This piece joins a welding robot's column to the deck of its stand.

Datum: the column's centre line, at the deck's top face. The column is a steel box tube, 180 mm square with an 8 mm wall, and stands upright on your piece. The deck is 840 × 1,060 mm and has four M16 threads at (±156, ±195) mm. The pedestal must come off again with a spanner from above; M16 washers are 30 mm across.

Peak loads at the deck are about 2,000 N·m of tilting in any direction and 960 N·m of twist about the column. The shoulder's drive gives 1,030 N·m of the tilting; the inertia and weight of the arm, which pivots 670 mm above the deck, give the rest. It works indoors, among spatter. Quantity: 1,500 a year.

A flat plate under the tube is enough, if it is thick enough not to flex between column and bolts. I use S235, laser cut to 360 × 460 mm and 16 mm thick.

Tilting across the wide bolt spacing puts 2,000 / 0.390 = 5.1 kN on one pair of bolts. They sit 105 mm outside the column's face, so the plate there bends with 538 N·m. Across the narrow spacing a pair takes 6.4 kN, but on a lever of only 66 mm, which bends the plate less. Even if only the 180 mm beside the column carries the 538 N·m, that is about 70 MPa, and S235 yields at 235 MPa. No gussets are needed, and the spanner has over 100 mm between washer and column.

The four holes are 18 mm, which gives the bolts 2 mm of play to take up welding distortion. The robot is located further up, so nothing here is machined. The tube is welded to the top face, and both are painted as one pedestal.

CAD program (FreeCAD, mm):

```python
"""Pedestal foot."""

import FreeCAD as App
import Part
from FreeCAD import Vector

PLATE = 16
PEDESTAL_FOOT, PEDESTAL_BOLT = (360, 460), (156, 195)
CLEAR = {3: 3.4, 4: 4.5, 5: 5.5, 6: 6.6, 8: 9, 10: 11, 16: 18}


def corners(x, y, z=0):
    return [Vector(i * x, j * y, z) for i, j in ((1, 1), (-1, 1), (-1, -1), (1, -1))]


PEDESTAL_BOLTS = corners(*PEDESTAL_BOLT, PLATE)

length, width = PEDESTAL_FOOT
piece = Part.makeBox(length, width, PLATE, Vector(-length / 2, -width / 2, 0))
upright = [e for e in piece.Edges if e.BoundBox.ZLength > PLATE / 2]
piece = piece.makeFillet(8, upright)

holes = [Part.makeCylinder(CLEAR[16] / 2, PLATE, p, Vector(0, 0, -1)) for p in PEDESTAL_BOLTS]
result = piece.cut(holes)
Part.show(result)
```
